Two thumb sticks stand out of this cover, which closes the front part of a hand controller for a toy. Heights are from the case's rim, which is 1.5 mm thick, rounded at 6, and runs from x 0 to 46 at y ±36, with 4.2 screw posts at x 39, y ±29 and x 4.5, y ±32.6; the sticks are 4 wide with a 6 mm neck, pivot on 3 mm pins, which stand out 1.8 on each side with a 0.3 chamfer, at x 18, y ±11, 3.5 below the rim, and must stop at 11° each way, while a contact bar whose top lies 7.5 below the rim at y 0 needs backing against four switch leaves that touch it from below at x 12 and 24. A 1.5 mm peg stands 0.9 out of the bar at x 18. The cover's edge at x 0 stays open: two posts of the case, 1.5 above the rim at x 0.7, y ±5.5, carry it, and the battery lid's hooks go 2.5 under it at y ±13. A thumb may press 30 N on a knob 20 above the pivot, and 20,000 covers are needed a year.

The thumb's force decides this part. The cover's top is 6.5 mm above the pivot, so 30 N on the knob gives 30 x 20 / 6.5 = 92 N where the stick stops, and 62 N back on its pins.

Each stick therefore stands in a boxed well with 1.5 mm walls, moulded under the cover and reaching 4.5 below the rim. Slots open at the bottom go over the pins. Two walls carry the 62 N on 2.5 mm of the pins' height and 1.25 mm of their length, at 62 / (2 x 2.5 x 1.25) = 10 MPa. The opening above is 8.6 x 4.4 mm, and its ends stop the stick at 11°.

Two ribs reach down to 7.5 below the rim and back the contact bar on both sides of its middle, over the leaves. The case's two posts keep the open edge from sagging under a thumb, which would press the bar down.

The shell is polystyrene, 3 high and 1.5 thick. Four sunk screw seats hold it, and short lips inside the rim locate it in y; in x the screws do. Below the rim each lip has 0.15 of play; from the rim up it is one with the shell's wall, since a slit 0.15 wide and 1.5 deep between them would be too thin for the mould's steel. Lip and wall are 2.8 thick together there, over a length of 8, so a faint sink mark may show on the side.

The model, in build123d:

```python
"""Controller cover. z = 0 is the case's rim; STICK_Z, STICK_WELL_Z and the LEAF heights count from the case's underside, 18 lower."""

from math import cos, radians, sin, tan
from build123d import *

LEFT, RIGHT = 1, -1
SIDES = (RIGHT, LEFT)
WALL = 1.2
DRAFT = 1
PIN_DRAFT = 0.6  # bosses, screw seats, wells and ribs
LEAD_IN = 0.3
SCREW_HEAD_D = 3.8
SCREW_SEAT = 1.5
CLEAR_D = 2.3
BOSS_D = 4.2
CASE_X, CASE_Y, CASE_H, CASE_R, CASE_WALL, COVER_H = (-43, 46), 36, 18, 6, 1.5, 3
COVER_SCREWS = [(x, side * y) for x, y in ((39, 29), (4.5, 32.6)) for side in SIDES]
STICK_X = 18
STICK_Y = 11
STICK_Z = 14.5
STICK_W = 4
STICK_THROW = 11
STICK_NECK = 6
STICK_PIN_D = 3
STICK_PLAY, STICK_WELL_X, STICK_WELL_Z = 0.2, 6.5, 13.5
STRIP = 0.3
CLOCK_PEG_D = 1.5
LEAF_W = 4.4
LEAF_X = 6
LEAF_Z = 8
LEAF_L = 21.6
LEAF_RISE = 5


def slope(angle):
    return tan(radians(angle))


FAR = 150
ON_BASE = (Align.CENTER, Align.CENTER, Align.MIN)


def polygon(plane, points):
    with BuildSketch(plane) as sketch:
        Polygon(*points, align=None)
    return sketch.sketch


def along(points, x0, x1, mode=Mode.ADD):
    """Extrudes a (y, z) outline from x0 to x1."""
    extrude(polygon(Plane.YZ.offset(x0), points), x1 - x0, dir=(1, 0, 0), mode=mode)


def corners(u, v):
    return [(u[0], v[0]), (u[1], v[0]), (u[1], v[1]), (u[0], v[1])]


def grown(span, by):
    return min(span) - by, max(span) + by


def sided(span, side, about=0):
    return tuple(sorted(about + side * v for v in span))


def block(x, y, tip, root, mode=Mode.ADD, draft=DRAFT):
    """A block that measures x by y at the height of its tip and widens by the draft toward its root."""
    wider = abs(tip - root) * slope(draft)
    loft([polygon(Plane.XY.offset(root), corners(grown(x, wider), grown(y, wider))), polygon(Plane.XY.offset(tip), corners(grown(x, 0), grown(y, 0)))], ruled=True, mode=mode)


def turned(points, plane=Plane.XY, mode=Mode.ADD):
    """Revolves an (r, z) outline about the plane's normal."""
    revolve(polygon(Plane(plane.origin, plane.x_dir, -plane.y_dir), points), Axis(plane.origin, plane.z_dir), mode=mode)


def upright(x, y):
    return Plane((x, y, 0))


def post(plane, d, tip, root, mode=Mode.ADD, draft=PIN_DRAFT):
    """A round boss or core pin, d across at its tip."""
    turned([(0, root), (d / 2 + abs(tip - root) * slope(draft), root), (d / 2, tip), (0, tip)], plane, mode)


def bore(plane, d, mouth, end, draft=0, lead=LEAD_IN):
    """A hole, d across at its end, with a lead-in at its mouth."""
    inward, wide = lead if end > mouth else -lead, d / 2 + (abs(end - mouth) - lead) * slope(draft)
    turned([(0, mouth), (d / 2 + lead, mouth), (wide, mouth + inward), (d / 2, end), (0, end)], plane, Mode.SUBTRACT)


def case_outline(z, inset=0):
    with BuildSketch(Plane.XY.offset(z)) as outline:
        with Locations((sum(CASE_X) / 2, 0)):
            RectangleRounded(CASE_X[1] - CASE_X[0] - 2 * inset, 2 * (CASE_Y - inset), CASE_R - inset)
    return outline.sketch


LEAF_TIP_Z = LEAF_Z + STRIP + LEAF_L * sin(radians(LEAF_RISE))  # the contact bar's underside


def trunnion_slot(z, way):
    """Cuts the seat for both sticks' trunnions, open upward (way 1) or downward."""
    with BuildSketch(Plane.XZ) as slot:
        with Locations((STICK_X, z + way)):
            SlotCenterToCenter(2, STICK_PIN_D + STICK_PLAY, rotation=90)
    extrude(slot.sketch, STICK_Y + STICK_W + 1, both=True, mode=Mode.SUBTRACT)


def case_top(x, screws, boss_d=BOSS_D + 1, head_d=SCREW_HEAD_D):
    """A stretch of the shallow shell that closes the case; z = 0 is its rim."""
    with BuildPart() as top:
        extrude(case_outline(0), COVER_H, taper=DRAFT)
        fillet(top.faces().sort_by(Axis.Z)[-1].edges(), 1.2)
        extrude(case_outline(0, CASE_WALL), COVER_H - CASE_WALL, mode=Mode.SUBTRACT)
        along(corners((-FAR, FAR), (-FAR, FAR)), *x, Mode.INTERSECT)
        for side in SIDES:
            block(grown((sum(x) / 2,) * 2, 4), sided((CASE_Y - CASE_WALL - 1.3, CASE_Y - CASE_WALL - 0.15), side), -1, COVER_H - 1, draft=0)
            # from the rim up the lip is one with the wall, as a slit between them would be too thin for the mould's steel
            block(grown((sum(x) / 2,) * 2, 4), sided((CASE_Y - CASE_WALL - 0.5, CASE_Y - CASE_WALL / 2), side), 0, COVER_H - 1, draft=0)
        for centre in screws:
            post(upright(*centre), boss_d, 0, COVER_H - 1)
            post(upright(*centre), head_d + 0.3, SCREW_SEAT, COVER_H, Mode.SUBTRACT)
            bore(upright(*centre), CLEAR_D, 0, COVER_H)
    return top.part


under, throw = COVER_H - CASE_WALL / 2, STICK_NECK / 2 / cos(radians(STICK_THROW)) + (CASE_H + COVER_H - STICK_Z) * slope(STICK_THROW)
with BuildPart() as cover:
    add(case_top((0.1, CASE_X[1]), COVER_SCREWS))
    # a boxed well round each stick takes the thumb's force from its trunnions
    for side in SIDES:
        x, y = grown((STICK_X,) * 2, STICK_WELL_X), grown((side * STICK_Y,) * 2, STICK_W / 2 + STICK_PLAY)
        block(grown(x, CASE_WALL), grown(y, CASE_WALL), STICK_WELL_Z - CASE_H, under, draft=PIN_DRAFT)
        block(x, y, COVER_H - CASE_WALL, STICK_WELL_Z - CASE_H, Mode.SUBTRACT, PIN_DRAFT)
    trunnion_slot(STICK_Z - CASE_H, -1)
    for way in (-1, 1):
        block(sided((CLOCK_PEG_D, LEAF_X + LEAF_W / 2), way, STICK_X), (-WALL / 2, WALL / 2), LEAF_TIP_Z + STRIP - CASE_H, under, draft=PIN_DRAFT)
    with Locations(*((STICK_X, side * STICK_Y, COVER_H - CASE_WALL) for side in SIDES)):
        Box(2 * throw, STICK_W + 2 * STICK_PLAY, CASE_WALL, align=ON_BASE, mode=Mode.SUBTRACT)

result = cover.part
```
